- The top of a channel-shaped arm that joins a machine's steering pin to its folding tiller.
- Datum: the steering axis, and the flat seat on which this piece lies.
- Two M12 screws hold it down, on the axis and 52 mm behind it.
- The arm's two side plates are welded along it, with inner faces 50 mm apart. They start 30 mm ahead of the axis.
- The tiller's post is a 45 mm square tube. It hinges 274 mm behind the axis and 23 mm below the seat, and its lower end reaches 50 mm past the hinge.
- This piece must stop the post in both end positions: leaning 12 degrees back from upright, and level.
- An operator may lean on the grips with 300 N, 400 mm from the hinge.
- 60 a year, used outdoors.

The post has to be stopped twice, and one straight edge in the right place does both without added stops. I end the plate 255.7 mm behind the steering axis. Upright, the post's front face meets that edge with 0.2 mm to spare. Folded level, the post's short lower end swings up under the plate, 0.5 mm below it, and is stopped there.

Leaning on the upright tiller gives 300 N x 0.4 m = 120 N m. The edge meets the post 18.7 mm up from the hinge, so it takes 6.4 kN. The post leans 12 degrees and the edge is cut square, so at first they touch only along the edge's lower corner. That corner beds in until about 0.55 mm of its height bears, 6400 N / (33 mm x 355 MPa), which adds some 0.1 mm of play. Behind it, over the post's 33 mm flat and the full 4 mm of plate, the stress averages 49 MPa.

Leaning on the level tiller bends the plate instead. The post's short end, 50 mm from the hinge, pushes up under it with 120 N m / 0.05 m = 2.4 kN. I count on a strip 50 mm long, resting on the side plates 50 mm apart, with the load spread over the 33 mm flat. It bends with 1.2 kN x (25 - 8.25) mm = 20 N m, and its section modulus is 50 x 4² / 6 = 133 mm³, so it sees about 150 MPa. S355 yields at 355 MPa, so 4 mm is enough for both stops.

The plate is a laser-cut rectangle, 50 mm wide to fit between the side plates. The two screw holes are 13.5 mm, which leaves room for welding errors in the arm.

The model, in build123d:

```python
"""Tiller arm top. Its rear end stops the tiller post, both up and down."""

import math
from build123d import *

TILLER_LEAN = 12
END_PLAY = 0.2
CLEAR = {3: 3.4, 4: 4.5, 5: 5.5, 6: 6.6, 8: 9, 10: 11, 12: 13.5, 16: 17.5}  # ISO 273
ARM_TOP, ARM_THICK, ARM_INSIDE, ARM_FRONT, ARM_SCREWS = 804, 4, 50, 30, (0, -52)
TILLER_AT = (-274, 777)
TILLER_SIDE = 45


def cos(angle):
    return math.cos(math.radians(angle))


def tan(angle):
    return math.tan(math.radians(angle))


ARM_WEB_END = TILLER_AT[0] + (TILLER_SIDE / 2 + END_PLAY) / cos(TILLER_LEAN) - (ARM_TOP - ARM_THICK - TILLER_AT[1]) * tan(TILLER_LEAN)

with BuildPart() as top:
    with BuildSketch():
        with Locations((ARM_WEB_END, 0)):
            Rectangle(ARM_FRONT - ARM_WEB_END, ARM_INSIDE, align=(Align.MIN, Align.CENTER))
    extrude(amount=ARM_THICK)
    with Locations(*[(x, 0) for x in ARM_SCREWS]):
        Hole(CLEAR[12] / 2)

result = top.part
```
